One half of a backlash-free elastic coupling, on a servo motor's shaft.
- Datum: the face between the jaws, positive toward the motor.
- Elastic spider: needs four jaws, 80 outside, 41 inside, 16 high. Seen from the axis a jaw spans ±16° at radius 20, ±11.5° at 30 and ±14.5° at 41.
- Shaft: 32 k6, plain, without a key; its end is at 6. The hub must slide on by hand and stop at the right depth.
- A steel clamping ring, 78 outside and 24 long, lies from 15 to 39. Its bore tapers from 44.9 to 42 toward the motor. It has eight M5 threads on radius 32, 20° either side of the middle of each gap between jaws.
- 108 Nm peak, reversing, 3,000 rpm. It must come off again.
- 3,000 a year.

A plain shaft leaves only friction, so the hub has a neck that the ring can squeeze. The neck follows the ring's taper and is 5 to 6.5 thick. Four slits of 1.5 let it close on the shaft. Eight screws at 6 Nm pull about 48 kN, and at friction 0.12 the grip is some 500 Nm, against 108.

The material is 7075-T6, light and strong enough for jaws and neck. Each jaw takes 108 / 0.03 / 4 = 900 N; halfway up its 16 mm that bends the root, 12 wide, by about 15 MPa.

Bore and taper are turned in one chucking, so they run true to each other. The jaws are milled from a turned collar. Their tips are chamfered by 1.5 to find the spider.

A lip with a 28 mm hole stops on the shaft's end. The screw heads sink 8 deep into the 14 mm flange, clear of the spider. Four M5 threads between them take screws that force the ring off.

The model, in OpenSCAD:

```openscad
/* Jaw hub. */

$fn = 192;
eps = 0.01;

CLEARANCE = [[3, 3.4], [4, 4.5], [5, 5.5], [6, 6.6], [8, 9]];
END_D = 32;
END_L = 58;
END_GRIP = 0.01;
HUB_D = 80;
HUB_AT = -64;
HUB_FLANGE_T = 14;
HUB_L = 39;
JAWS = 4;
JAW_H = 16;
JAW_BORE = 41;
JAW_FLANK = [[20, 16], [30, 11.5], [41, 14.5]];  // flank: radius, half angle
JAW_LEAD = 1.5;  // the tips lead into the spider
HUB_LIP_D = 28;  // the lip stops on the shaft's end
TAPER_D = [45, 42];
HUB_PLAY = 0.025;
TAPER_GRIP = 0.09;
HUB_SLIT = 1.5;
SLIT_ROOT = 2;
HUB_SCREW = 5;
HUB_SCREW_R = 32;
HUB_SCREW_SPREAD = 20;
HUB_COUNTERBORE = [9.5, 8];  // diameter, depth
ARC_STEPS = 24;

function polar(r, angle) = r * [cos(angle), sin(angle)];

END_R = (END_D + END_GRIP) / 2;
SHAFT_END_Z = -END_L - HUB_AT;
SLIT_FROM = HUB_FLANGE_T + SLIT_ROOT;
TAPER_SLOPE = (TAPER_D[0] - TAPER_D[1]) / 2 / (HUB_L - HUB_FLANGE_T);
HUB_BORE_R = END_R + HUB_PLAY / 2;
HUB_SCREW_PLACES = [for (k = [0:JAWS - 1], s = [-1, 1]) polar(HUB_SCREW_R, k * 360 / JAWS + s * HUB_SCREW_SPREAD)];
FORCING_PLACES = [for (k = [0:JAWS - 1]) polar(HUB_SCREW_R, k * 360 / JAWS)];
NECK_ROOT_R = (TAPER_D[0] + TAPER_GRIP) / 2;
NECK_END_R = (TAPER_D[1] + TAPER_GRIP) / 2;

// Half sections of [radius, z]
HUB_BACK = [
    [NECK_END_R - 0.5, HUB_L],
    [NECK_END_R + 0.5 * TAPER_SLOPE, HUB_L - 0.5],
    [NECK_ROOT_R, HUB_FLANGE_T],
    [HUB_D / 2 - 0.8, HUB_FLANGE_T],
    [HUB_D / 2, HUB_FLANGE_T - 0.8]
];
HUB_BORE = [
    [HUB_LIP_D / 2 + 0.8, 0],
    [HUB_LIP_D / 2, 0.8],
    [HUB_LIP_D / 2, SHAFT_END_Z],
    [HUB_BORE_R, SHAFT_END_Z],
    [HUB_BORE_R, HUB_L - 0.8],
    [HUB_BORE_R + 0.8, HUB_L]
];

// Centre of the circle through three points
function arc_centre(a, b, c) =
    let (u = b - a, v = c - a, uu = u * u, vv = v * v)
    a + [v[1] * uu - u[1] * vv, u[0] * vv - v[0] * uu] / (2 * cross(u, v));

// Points of the arc from p[0] through p[1] to p[2]
function arc(p) =
    let (
        m = arc_centre(p[0], p[1], p[2]),
        r = norm(p[0] - m),
        from = atan2(p[0][1] - m[1], p[0][0] - m[0]),
        to = atan2(p[2][1] - m[1], p[2][0] - m[0])
    )
    [for (i = [0:ARC_STEPS]) m + polar(r, from + (to - from) * i / ARC_STEPS)];

function jaw_flank(side) = [for (f = JAW_FLANK) polar(f[0], side * (180 / JAWS - f[1]))];

// Between two jaws, whose flanks are hollow for the spider's crowned teeth.
module jaw_gap() {
    a = arc(jaw_flank(1));
    b = arc(jaw_flank(-1));
    polygon(concat(a, [[HUB_D * 0.7, 0]], [for (i = [ARC_STEPS:-1:0]) b[i]]));
}

// The gap widens at the tips of the jaws.
module jaw_gap_cut() {
    mirror([0, 0, 1])
        linear_extrude(JAW_H + eps) jaw_gap();
    hull() {
        translate([0, 0, -JAW_H + JAW_LEAD - eps])
            linear_extrude(eps) jaw_gap();
        translate([0, 0, -JAW_H - eps])
            linear_extrude(eps) offset(delta = JAW_LEAD) jaw_gap();
    }
}

module screw_hole() {
    translate([0, 0, -eps]) {
        cylinder(d = lookup(HUB_SCREW, CLEARANCE), h = HUB_FLANGE_T + 1 + eps);
        cylinder(d = HUB_COUNTERBORE[0], h = HUB_COUNTERBORE[1] + eps);
    }
}

difference() {
    rotate_extrude()
        polygon(concat(
            HUB_BACK,
            [[HUB_D / 2, -JAW_H], [JAW_BORE / 2, -JAW_H], [JAW_BORE / 2, 0]],
            HUB_BORE
        ));

    for (k = [0:JAWS - 1])
        rotate([0, 0, k * 360 / JAWS]) jaw_gap_cut();

    for (angle = [0, 90])
        rotate([0, 0, angle])
            translate([-HUB_D / 2, -HUB_SLIT / 2, SLIT_FROM])
                cube([HUB_D, HUB_SLIT, HUB_L]);

    for (p = HUB_SCREW_PLACES)
        translate(p) screw_hole();

    // threads that force the ring off
    for (p = FORCING_PLACES)
        translate([p[0], p[1], -eps])
            cylinder(d = HUB_SCREW, h = HUB_FLANGE_T + 2 * eps);
}
```
